The top of a drone's battery case needs a cover that keeps out rain, can be opened for repair, and takes a 25 mm carrying strap. Depths are below the case's top, and x runs along its length. The case is 122.4 x 80 mm outside and 117.6 x 76 mm inside. Its rim is 4 mm down and carries a 1.5 mm foam gasket, to be squeezed by a third. At both ends a 1 mm lip rises past the rim to the top, and the end walls below are 2.4 mm thick. Inside, a circuit board's parts, 66 x 48 mm in the middle, come up to 5.6 mm, and terminals in front of and behind them, within x = ±51, come up to 4.4 mm. The board itself lies 9 mm down, and near the end walls live cell tabs come up to 12.1 mm. Users will lift the whole 13 kg drone by the strap. One is needed for each of 100 batteries a year.

Lifting the drone puts 128 N on the lid, 64 N at each end of the strap. I print it in PA12, which is tough and insulates over live terminals.

The top is 3 mm thick and 120 mm long, so it drops between the end lips. A skirt reaches 7.5 mm down inside the case and is cut away over the board and terminals.

The strap passes under two bars, each between a pair of 27 mm slots. A bar is 5.6 x 3 mm, and with its ends held it sees 64 x 27/8 = 216 N mm on 8.4 mm³, or 26 MPa. The pocket under each bar is closed below, so the slots let no water in.

Screws from above would need holes through the top. Instead, four lugs reach down inside the end walls, with 4 mm holes for threaded inserts, and M3 screws come in from the ends.

CAD program (build123d, mm):

```python
"""Battery lid. The case's top is at z = 47."""

from build123d import *

CASE_W = 122.4
CASE_D = 80
CASE_TOP = 47
CASE_WALL = 2.4
FACE_WALL = 2
END_LIP = 1
RELIEF = (1.6, 0.6, 9)
LID_T, LID_DEEP, STRAP_X, STRAP_SLOT = 3, 7.5, (41, 51), (4.4, 27)
LID_SCREW_Y, LID_SCREW_Z, LID_LUG = 26, 39, (7.1, 10, 11.5)
DOWN = (Align.CENTER, Align.CENTER, Align.MAX)


def block(x, y, z):
    """A box between two values on each axis."""
    return Solid.make_box(abs(x[1] - x[0]), abs(y[1] - y[0]), abs(z[1] - z[0]), Plane((min(x), min(y), min(z))))


INNER_W, INNER_D = CASE_W - 2 * CASE_WALL, CASE_D - 2 * FACE_WALL
LID_W = CASE_W - 2 * END_LIP - 0.4
LID_SCREWS = [Pos(s * CASE_W / 2, y, LID_SCREW_Z) * Rot(0, 90 * s, 0) for s in (1, -1) for y in (-LID_SCREW_Y, LID_SCREW_Y)]


def lid_reliefs():
    """The short grooves at the ends of the lid's front and rear edges."""
    (wide, deep, high), x, y = RELIEF, CASE_W / 2 - END_LIP, CASE_D / 2
    return [block((a * x, a * (x - wide)), (b * y, b * (y - deep)), (CASE_TOP - high, CASE_TOP)) for a in (1, -1) for b in (1, -1)]


w, d, under = INNER_W / 2 - 0.2, INNER_D / 2 - 0.2, CASE_TOP - LID_DEEP
with BuildPart() as part:
    add(block((-LID_W / 2, LID_W / 2), (-CASE_D / 2, CASE_D / 2), (CASE_TOP - LID_T, CASE_TOP)))
    fillet(part.edges().filter_by(Axis.X).group_by(Axis.Z)[-1], 2)
    add(lid_reliefs(), mode=Mode.SUBTRACT)
    add(block((-w, w), (-d, d), (under, CASE_TOP - LID_T)))
    add(block((-36, 36), (2 - d, d - 2), (under, CASE_TOP - LID_T)), mode=Mode.SUBTRACT)
    for s in (1, -1):                       # room for the terminals; in front of and behind them the skirt is 1.5 mm shorter
        add(block((LID_LUG[0] - w, w - LID_LUG[0]), (s * (STRAP_SLOT[1] / 2 + 2), s * (d - 2)), (under, CASE_TOP - LID_T)), mode=Mode.SUBTRACT)
        add(block((LID_LUG[0] - w, w - LID_LUG[0]), (s * (d - 2), s * d), (under, CASE_TOP - 2 * LID_T)), mode=Mode.SUBTRACT)
    with Locations((0, 0, CASE_TOP)), GridLocations(2 * w - LID_LUG[0], 2 * LID_SCREW_Y, 2, 2):
        Box(*LID_LUG, align=DOWN)
    for s in (1, -1):                       # a carrying strap passes under each bar, in a pocket that is shut below
        with Locations(*[(s * x, 0, CASE_TOP) for x in STRAP_X]):
            Box(*STRAP_SLOT, LID_T, align=DOWN, mode=Mode.SUBTRACT)
        with Locations((s * sum(STRAP_X) / 2, 0, CASE_TOP - LID_T)):
            Box(STRAP_X[1] - STRAP_X[0] + STRAP_SLOT[0], STRAP_SLOT[1], 3, align=DOWN, mode=Mode.SUBTRACT)
    with Locations(*LID_SCREWS):
        Hole(2, 8.6)

result = part.part
```
